On our bench rocker the user sets the tray's tilt by sliding this pin along a curved slot and clamping it with a lever.

The slot is in a 4 mm steel rail under the tray. It is 6.5 mm wide, curved at 75 mm radius, and its ends lie 4.5 mm beyond the pin's axis at the least and greatest tilt. In front, the rail is flat up to 9 mm above the pin's axis, where its bend begins.

Behind the rail come a 4 mm washer (bore 6.2 mm), a 30 mm sleeve (bore 6.1 mm) on which the drive link swings, and the lever, with an M6 thread 10 mm deep.

The lever is tightened with 2 N m, which gives about 1.7 kN of clamping. The pin must not turn with it, and must slide freely once loosened. It meets condensation and 70% ethanol. Quantity: 3,000 a year.

One hand works the lever, so the pin has to hold itself against turning. Under its head is a neck with two flats, 6.25 mm apart in the 6.5 mm slot. Along the flats the slot curves by only 0.07 mm, so they slide round it.

The neck is 9 mm across its round ends, which meet the slot's ends exactly at the two tilt limits. It is 2.6 mm long in a 4 mm rail. If it reached through, the washer would clamp the neck and not the rail.

The head is 14 mm across and stays 2 mm below the rail's bend. It bears on about 66 mm² beside the slot: 1700 / 66 = 26 MPa.

The 6 mm stem is 45 mm long. Rail, washer and sleeve take 38 mm, which leaves 7 mm for the lever's M6 thread without bottoming.

I turn it from 303 stainless, which cuts easily and needs no plating, then mill the flats.

The part in build123d (millimetres):

```python
"""Tilt pin. The flats of its neck run in the rail's slot and keep it from turning."""

from build123d import *

CARRIER_T = 4
STUD_D = 6
SLEEVE_L = 30
TILT_WASHER = (16, 4)
PIN_HEAD, PIN_NECK, PIN_FLATS, PIN_L = (14, 3), (9, 2.6), 6.25, CARRIER_T + TILT_WASHER[1] + SLEEVE_L + 7
UP = (Align.CENTER, Align.CENTER, Align.MIN)
DOWN = (Align.CENTER, Align.CENTER, Align.MAX)

with BuildPart() as pin:
    Cylinder(PIN_HEAD[0] / 2, PIN_HEAD[1], align=DOWN)
    Cylinder(STUD_D / 2, PIN_L, align=UP)
    rims = pin.edges().filter_by(GeomType.CIRCLE).sort_by(Axis.Z)
    chamfer([rims[0], rims[-1]], 0.6)
    with BuildSketch():
        Circle(PIN_NECK[0] / 2)
        Rectangle(PIN_HEAD[0], PIN_FLATS, mode=Mode.INTERSECT)
    extrude(amount=PIN_NECK[1])

result = pin.part
```
